- Protects a bundle of eight wires where it enters the rear end of a robot joint's metal cable tube.
- The tube has a bore of 11 mm and is 12.97 mm outside. Datum: its rear end.
- The tube passes through a circuit board's 18.5 mm hole, 4 to 5.6 mm forward of that end. The board is fitted first, and stands still while the tube turns.
- A ring on the tube begins 7.3 mm forward of the end.
- The wires are tied beside the tube and bend into it. They twist by up to 180° each way, at 90°/s, for the arm's whole life.
- The bore must stay open for the wires.
- It must stay on without tools or screws. Two per arm, 1,000 a year.

Wires that twist over a metal edge wear through, so the edge has to be covered by something smooth and round. Acetal is slippery, tough and easily turned from rod.

The bush is a cap 9 mm long. Its skirt grips the tube over 6.5 mm, half a diameter, which keeps it straight. The seat is 12.87 mm, 0.1 under the tube, so it presses on by hand or with a light tool and stays. At 16 mm outside it passes the board's hole with 1.25 mm of air, and it ends 0.8 mm short of the ring.

Beyond the tube's end stands a lip 2.5 mm thick, its inner edge rounded to a radius of 2 mm. The lip's bore is 10.8 mm, 0.1 mm inside the tube's wall all round. The wires therefore meet plastic first, and lose almost no room.

The model, in build123d:

```python
"""Tube bush 20. Z runs forward along the tube, whose rear end lies at z = -96.1."""

import math
from dataclasses import dataclass
from build123d import *

FORE_R = 45
SLIP = 0.03
MOUNT_T = 6
HOUSING_FLOOR = 2
BUSH_WALL, BUSH_LIP, BUSH_TIGHT, BUSH_COVER = 1.5, 2, 0.1, 0.1  # bush on the tube's tail; its rounded lip stands inside the tube's edge
MOTOR_WALL = 11
TRACK_RELIEF = 0.05  # the seal's track is so much under the bearing's bore
STACK_GAP = 3
REAR_T = 6.5
REAR_BOSS = 1.5
BRAKE_T = 11
STANDOFF = 10
BOARD_T = 1.6
RING_HUB = 3
RING_T = 1
RING_GAP = 0.75


@dataclass(frozen=True)
class Size:
    """One of the three sizes of drive. A screw circle is (thread, count, pitch circle, screw length)."""
    name: int
    torque: tuple  # of the gear: rated, repeated peak
    skin: float  # radius at the seam
    hub: float  # spigot for the next link, and the gear ring's flange
    pilot: float  # seat in the drive's own link
    front: float  # z of the output face
    hub_t: float
    rim: float  # z where the next link stops on the hub
    radial: tuple  # thread, z
    dowel_pcd: float
    bearing: tuple  # crossed rollers: bore, race, outside, width
    rollers: tuple  # diameter, z, tilting moment allowed
    spline: tuple  # pitch diameter, pilot, outside, width
    cup: tuple  # boss diameter, length, bore
    motor: tuple  # outside, air gap diameter, rotor bore, stack, end winding
    motor_torque: float
    torque_per_amp: float
    ball: tuple  # rotor bearings: name, bore, outside
    seal: tuple  # outside, width
    tube: tuple  # bore, outside, tail
    tail: float  # how far it stands over the driver
    brake: tuple  # outside, screw circle, torque
    rings: tuple  # encoder rings' outsides: output, motor
    lead_r: float
    hub_screws: tuple
    cup_screws: tuple
    gear_screws: tuple
    mount_screws: tuple
    rear_pcd: float
    board_pcd: float

    z_back = property(lambda s: s.front - s.bearing[3])  # rear of the output bearing
    z_mount = property(lambda s: min(s.z_back, -8))  # its screw heads stay clear of the hub's lip
    z_ledge = property(lambda s: s.z_mount - MOUNT_T)
    z_motor = property(lambda s: s.z_back - s.cup[1])  # front of the motor housing
    z_spline = property(lambda s: s.z_motor + s.spline[3])
    z_seal = property(lambda s: s.z_motor - HOUSING_FLOOR - s.seal[1])
    z_wall = property(lambda s: s.z_motor - MOTOR_WALL)
    z_stack = property(lambda s: s.z_wall - STACK_GAP)
    z_pocket = property(lambda s: s.z_stack + s.motor[4] + 1)
    z_plate = property(lambda s: s.z_stack - s.motor[3] - s.motor[4] - 1)  # inner face of the rear flange
    z_rear = property(lambda s: s.z_plate + REAR_BOSS)
    z_brake = property(lambda s: s.z_rear - REAR_T)
    z_end = property(lambda s: s.z_brake - BRAKE_T)
    z_ring = property(lambda s: s.z_end - 0.5)  # shoulder for the motor's encoder ring
    z_track = property(lambda s: s.z_ring - RING_HUB - RING_GAP - RING_T)  # face of both rings
    z_board = property(lambda s: s.z_end - STANDOFF)
    z_tube = property(lambda s: s.z_board - BOARD_T - s.tail)
    z_hub = property(lambda s: s.front + s.hub_t)
    z_lug = property(lambda s: s.z_hub + 0.5 * (s.z_hub > s.rim))
    z_gear_screw = property(lambda s: s.z_motor - 1.5 * s.gear_screws[0] + s.gear_screws[3])
    flats = property(lambda s: s.ball[1] - 2.5)  # across the two that drive the brake's hub
    track = property(lambda s: s.ball[1] - TRACK_RELIEF)
    bush_r = property(lambda s: s.tube[2] / 2 + BUSH_WALL)
    ring_bore = property(lambda s: s.ball[1] - 3)
    reader_r = property(lambda s: s.rings[1] / 2 + RING_GAP + 1)


MEDIUM = Size(20, (52, 107), FORE_R, hub=83, pilot=70, front=13, hub_t=6, rim=19, radial=(4, 7), dowel_pcd=63, bearing=(16, 46, 70, 14), rollers=(3, 6, 91),
              spline=(50.8, 54, 70, 7.5), cup=(32, 29, 16), motor=(60, 43, 33, 15, 4.5), motor_torque=0.75, torque_per_amp=0.18, ball=(6704, 20, 27),
              seal=(26, 4), tube=(11, 14, 13), tail=4, brake=(56, 49, 0.8), rings=(29, 39), lead_r=26, hub_screws=(5, 8, 34, 12),
              cup_screws=(5, 8, 24, 12), gear_screws=(3, 12, 62, 40), mount_screws=(3, 8, 76.5, 12), rear_pcd=64.5, board_pcd=49)


def eased(corners):
    """An outline in which each corner (u, v, c) is chamfered by c."""
    points = []
    for before, corner, after in zip(corners[-1:] + corners[:-1], corners, corners[1:] + corners[:1]):
        if len(corner) == 2:
            points.append(corner)
        else:
            for other in (before, after):
                share = corner[2] / math.dist(other[:2], corner[:2])
                points.append(tuple(corner[i] + (other[i] - corner[i]) * share for i in (0, 1)))
    return points


def turned(corners):
    """A half section (radius, z) revolved about Z."""
    with BuildPart() as part:
        with BuildSketch(Plane.XZ):
            Polygon(*eased(corners), align=None)
        revolve(axis=Axis.Z)
    return part.part


def tube_bush_profile(s):
    """It grips the tube's tail over half a diameter, and leaves the bore open."""
    bore, seat, mouth, skirt = s.tube[0] / 2 - BUSH_COVER, (s.tube[2] - SLIP - BUSH_TIGHT) / 2, s.z_tube - BUSH_LIP - 0.5, s.z_tube + s.tube[2] / 2
    return [(bore, mouth), (s.bush_r, mouth, 0.3), (s.bush_r, skirt, 0.3), (seat, skirt, 0.3), (seat, s.z_tube), (bore, s.z_tube)]


s = MEDIUM

with BuildPart() as part:
    add(turned(tube_bush_profile(s)))
    fillet(part.faces().sort_by(Axis.Z)[0].inner_wires()[0].edges(), BUSH_LIP)

result = part.part
```
